- Where a conveyor's open inlet passes under its cover, heaped chips catch on the cover's edge. This part raises the mouth by at least 15 mm over the cover's top.
- Its seat is a notch in the cover's lower edge, 159.2 mm wide and 70 mm long. The cover is 2 mm mild steel and lies on a 32° slope.
- Below the cover, the trough's folded edges leave 160 mm between them.
- Sloping guards lie 26 mm below the cover at the notch's sides; scrapers pass 39 mm below.
- The sides must be closed: no chips may escape between hood and cover.
- Knocks from chips, and coolant. 300 a year.

A roof hinged up from the notch's inner end gives the lift. At 17° over 70 mm it rises 70 × tan 17° = 21 mm, and under the sheet 19 mm is left above the cover. A steeper roof would catch more than it guides.

The sides are two cheeks folded down from the same blank, 25 mm deep. At the mouth they still reach just below the cover, so the wedge-shaped gap is closed. At the inner end they hang 22 mm below it, which clears the guards. The outside width of 159 mm drops into the notch and passes between the folded edges with 0.5 mm on each side.

The cheeks' front edges are cut back by about 20°, so the mouth stands nearly square to the slope. It is 2 mm S235, laser-cut, folded twice and welded into the cover.

The model, in FreeCAD:

```python
"""Entry hood. Flares the mouth of the covered incline; it stands in the cover's notch.
Drawn with its roof level and its mouth toward -Y. The origin is the middle of the roof's inner top edge,
which lies at the notch's inner end, flush with the cover's top; in place the hood is tipped up about it by HOOD_ANGLE."""

from math import cos, radians, tan
import FreeCAD as App
import Part
from FreeCAD import Vector

SHEET = 2
HOOD_WIDTH, HOOD_LENGTH, HOOD_CHEEK, HOOD_ANGLE = 159, 70, 25, 17

half, flare = HOOD_WIDTH / 2, radians(HOOD_ANGLE)
front = -HOOD_LENGTH / cos(flare)


def bent_line(radius):
    """One face of the bent metal in section, with its corners rounded about the common bend centres."""
    x, z = half - 2 * SHEET, -2 * SHEET
    d = radius * cos(radians(45))
    a, b = Vector(x + radius, 0, -HOOD_CHEEK), Vector(x + radius, 0, z)
    c, e = Vector(x, 0, z + radius), Vector(-x, 0, z + radius)
    f, g = Vector(-x - radius, 0, z), Vector(-x - radius, 0, -HOOD_CHEEK)
    return [
        Part.LineSegment(a, b).toShape(),
        Part.Arc(b, Vector(x + d, 0, z + d), c).toShape(),
        Part.LineSegment(c, e).toShape(),
        Part.Arc(e, Vector(-x - d, 0, z + d), f).toShape(),
        Part.LineSegment(f, g).toShape(),
    ]


# Section of bent metal
right, left = [
    Part.LineSegment(Vector(side * half, 0, -HOOD_CHEEK), Vector(side * (half - SHEET), 0, -HOOD_CHEEK)).toShape()
    for side in (1, -1)
]
outer, inner = bent_line(2 * SHEET), bent_line(SHEET)
section = Part.Face(Part.Wire(outer + [left] + inner[::-1] + [right]))
hood = section.extrude(Vector(0, front, 0))

# Slanted front of the cheeks
slant = Part.Face(Part.makePolygon([
    Vector(-half, front, -2 * SHEET),
    Vector(-half, front, -HOOD_CHEEK),
    Vector(-half, front + HOOD_CHEEK * tan(flare), -HOOD_CHEEK),
    Vector(-half, front, -2 * SHEET),
]))

result = hood.cut(slant.extrude(Vector(HOOD_WIDTH, 0, 0)))
Part.show(result)
```
